Datum for all sizes: the crossing of a drone arm's tube axis (x, outward) and its rotor axis (z, up).

- Job: encloses the underside of the motor clamp, with its wires and hose.
- Above: an upper cover meets it at z = 0. The shared outline has flats at x = 77, x = −83 and y = ±70, and slanting flats through (62, ±42) and (−60, ±52). The upper cover has posts for 2.9 × 13 mm screws at (0, ±56).
- Tube: 45 mm, from −x, rising outward by 1° when the drone stands level. Below it, wires arrive from a controller at x = −86, over a width of 40 mm and down to z = −39.
- A spray stalk hangs below. Its flange lies at z = −47.5, and four clamp posts end at z = −45. M3 screws join them at x = −25 and −3, y = ±19. A cable runs down the stalk's middle, at x = −14.
- A 10 mm hose and a thin lead leave downward near x = 48. The motor also needs air from below.
- Sun, chemicals, washing; 80,000 a year.

The floor lies between stalk flange and clamp posts, so it is made exactly 2.5 mm thick and gets pinched there. The stalk's load goes straight into the posts, and the thin shell never has to carry it. The rest of the wall is 2.5 mm too, and 2.1 mm round the screw wells, so it cools evenly.

ASA stands the sun and moulds in a two-part tool that parts at the rim. The top 10 mm and the back wall have 2° of draft, and the other sides slope in by 24 to 35° below that, so it releases easily.

All openings face the draw or the rim. A 26 mm hole passes the stalk's cable. One opening of 32 × 26 mm serves hose, lead and cooling air together. It doesn't drain the floor: the arm rises outward by 1°, so water runs to the back. Some leaves down the stalk, and the rest would stand up to 0.8 mm deep at the back wall. So a 5 mm drain hole goes through the floor's low end, at x = −71, y = 0. At the back a notch takes the tube and narrows to 40 mm below it for the wires.

The two cover screws sit at the top of deep wells, which run from the sloping sides, at about z = −30, to just under the rim and narrow from 7.8 to 6.8 mm. So 13 mm screws reach the upper posts.

CAD program (CadQuery, mm):

```python
"""Guard bottom."""

import math
import cadquery as cq

DRAFT = 1.0
CORE_DRAFT = 2.0
SKIN = 2.5  # wall
CLEAR = {3: 3.4, 4: 4.5, 5: 5.5, 6: 6.6, 8: 8.2}
TUBE_D = 45
ELBOW_X = 48
GUARD_FLOOR = -47.5
GUARD_BACK = -83
GUARD_R = 8
GUARD_RIM = [(77, 0, 0), (62, 42, 45), (0, 70, 90), (-60, 52, 130), (GUARD_BACK, 0, 180)]
GUARD_SCREWS = [(0, -56), (0, 56)]
ESC_SEAM = -42
WIRE_NOTCH = 40
STALK_X = -14
STALK_D = 31.4
STALK_SCREWS = [(x, y) for x in (-11, 11) for y in (-19, 19)]
DRAIN_X, DRAIN_D = -71, 5  # at the floor's low end, as the arm rises outward


def sin(angle):
    return math.sin(math.radians(angle))


def cos(angle):
    return math.cos(math.radians(angle))


def facet_plane(x, y, z, bearing, rise):
    return cq.Plane(
        origin=(x, y, z),
        xDir=(-sin(bearing), cos(bearing), 0),
        normal=(cos(bearing) * cos(rise), sin(bearing) * cos(rise), sin(rise)),
    )


def level(z, x=0):
    return cq.Workplane("XY", origin=(x, 0, z))


def faceted(facets, radius, wall=0):
    """A symmetrical body bounded by flat facets, every crease blended; with a wall, the room inside it."""
    mirrored = [(x, -y, z, -bearing, rise) for x, y, z, bearing, rise in facets if y]
    core = cq.Workplane("XY").box(2000, 2000, 2000)
    for facet in facets + mirrored:
        outside = cq.Workplane(facet_plane(*facet)).workplane(offset=-radius).rect(4000, 4000).extrude(4000)
        core = core.cut(outside)
    return core.solids().shell(radius - wall).union(core)


def guard_body(wall=0):
    rim = [(x, y, 0, bearing, -CORE_DRAFT) for x, y, bearing in GUARD_RIM]
    slopes = [(x, y, -10, bearing, -35 if bearing < 100 else -24) for x, y, bearing in GUARD_RIM[:-1]]
    ends = [(0, 0, GUARD_FLOOR, 0, -90), (0, 0, 20, 0, 90)]
    return faceted(rim + slopes + ends, GUARD_R, wall)


posts = level(GUARD_FLOOR).pushPoints(GUARD_SCREWS).circle(12.6 / 2).extrude(1 - GUARD_FLOOR, taper=DRAFT)
room = guard_body(SKIN).cut(posts)

r, w = TUBE_D / 2 + 0.4, WIRE_NOTCH / 2
notch = (
    cq.Workplane("YZ", origin=(GUARD_BACK, 0, 0))
    .polyline([(-r - 0.4, 1), (-r, -16), (-w, ESC_SEAM + 3), (w, ESC_SEAM + 3), (r, -16), (r + 0.4, 1)])
    .close()
    .extrude(8, both=True)
    .edges("|X and <Z")
    .fillet(3)
)
inlet = cq.Sketch().rect(32, 26).vertices().fillet(9)

guard = (
    guard_body()
    .cut(room)
    .cut(level(0).rect(400, 400).extrude(100))
    .cut(notch)
    .cut(level(GUARD_FLOOR).pushPoints(GUARD_SCREWS).circle(8.4 / 2).extrude(-GUARD_FLOOR - SKIN, taper=DRAFT))
    .cut(level(0).pushPoints(GUARD_SCREWS).circle(CLEAR[3] / 2).extrude(-SKIN))
    .cut(level(GUARD_FLOOR, STALK_X).pushPoints(STALK_SCREWS).circle(CLEAR[3] / 2).extrude(SKIN))
    .cut(level(GUARD_FLOOR, STALK_X).circle(STALK_D / 2 - SKIN).extrude(SKIN, taper=CORE_DRAFT))
    .cut(level(GUARD_FLOOR, ELBOW_X - 7).placeSketch(inlet).extrude(24, taper=CORE_DRAFT))  # hose, valve lead and cooling air
    .cut(level(GUARD_FLOOR, DRAIN_X).circle(DRAIN_D / 2).extrude(SKIN, taper=CORE_DRAFT))
)

result = guard
```
